Inside a robot joint, a ball bearing locates the motor's rotor lengthwise. This part holds the bearing's outer ring in its aluminium plate. Heights are from the shoulder on which the bearing sits.

- Bearing: outer ring Ø44, 5 wide.
- Plate: a hub Ø48 round the bearing, 4.8 high; round the hub a groove out to Ø60.2, its floor at 0.
- Three M2 × 4 screws come up through that floor on Ø55.
- Motor windings hang over everything outside Ø53, from height 3.
- The rotor turns above 6.5, and inside Ø37.6.
- Thrust up to 164 N, either way, reversing.
- 3,000 a year.

The screws have to sit under the windings, while the bearing's free face stands 5 mm up. So the section is a Z: a flat flange 2 mm thick, a skirt 1.2 mm thick round the hub, and a lip 1 mm thick that reaches in over the bearing's outer ring. The flange ends at 2.2, below the windings, and the lip at 6, below the rotor.

Three M2 screws at 0.1 N m give 0.1 / (0.2 × 0.002) = 250 N each. Their 750 N is well over the 164 N thrust, so the ring never lifts. The flange stays 0.2 mm off the groove's floor, so all the force goes into the bearing.

At its root the lip sees 5 N/mm on a 3.1 mm lever, about 93 MPa. C45 steel takes that and gives the 2 mm long M2 threads a good hold. It is turned from bar, then drilled and tapped.

The model, in FreeCAD:

```python
"""Main bearing retainer. Clamps the front bearing's outer ring in the plate; shoulder and lock ring hold its inner ring on the shaft.

Three screws at 0.1 N m press with 750 N, against the wave generator's thrust of 164 N at the most, either way."""

import FreeCAD as App
import Part
from FreeCAD import Vector
from math import cos, radians, sin

journal = 35
bearing_d = 44
bearing_w = 5
hub_d = 48
skirt = 1.2
retainer_d = 59.6
retainer_pcd = 55
RETAINER_LIP = 1
RETAINER_T = 2
RETAINER_NIP = 0.2
RETAINER_SCREW = (2, 4)
RETAINER_ANGLE = 45


def broken(points):
    """The corners of an outline; a third number breaks that corner by so much."""
    corners = []
    for before, point, after in zip(points[-1:] + points[:-1], points, points[1:] + points[:1]):
        here = Vector(point[0], 0, point[1])
        if len(point) > 2:
            for other in (before, after):
                side = Vector(other[0], 0, other[1]) - here
                corners.append(here + side * (point[2] / side.Length))
        else:
            corners.append(here)
    return corners


def outline(points):
    """A face through points; they are the (radius, z) of a turned section."""
    corners = broken(points)
    return Part.Face(Part.makePolygon(corners + corners[:1]))


def circle_of(radius, count, z, start=0):
    """Places round the axis."""
    angles = [radians(start + 360 * k / count) for k in range(count)]
    return [Vector(radius * cos(a), radius * sin(a), z) for a in angles]


def rib_bore():
    """Of the shoulders beside the rotor bearings' outer rings."""
    return (bearing_d + journal) / 2 + 1


def retainer_section():
    """z = 0 is the front of the bearing."""
    lip, inside, top, brim = rib_bore() / 2, hub_d / 2 + 0.1, bearing_w + RETAINER_LIP, RETAINER_NIP + RETAINER_T
    return [(inside, RETAINER_NIP, 0.3), (retainer_d / 2, RETAINER_NIP, 0.2), (retainer_d / 2, brim, 0.2), (inside + skirt, brim),
            (inside + skirt, top, 0.3), (lip, top, 0.2), (lip, bearing_w), (inside, bearing_w)]


def retainer_threads():
    return [Part.makeCylinder(RETAINER_SCREW[0] / 2, RETAINER_T + 0.4, place)
            for place in circle_of(retainer_pcd / 2, 3, RETAINER_NIP - 0.2, RETAINER_ANGLE)]


piece = outline(retainer_section()).revolve(Vector(0, 0, 0), Vector(0, 0, 1), 360)

result = piece.cut(retainer_threads())
Part.show(result)
```
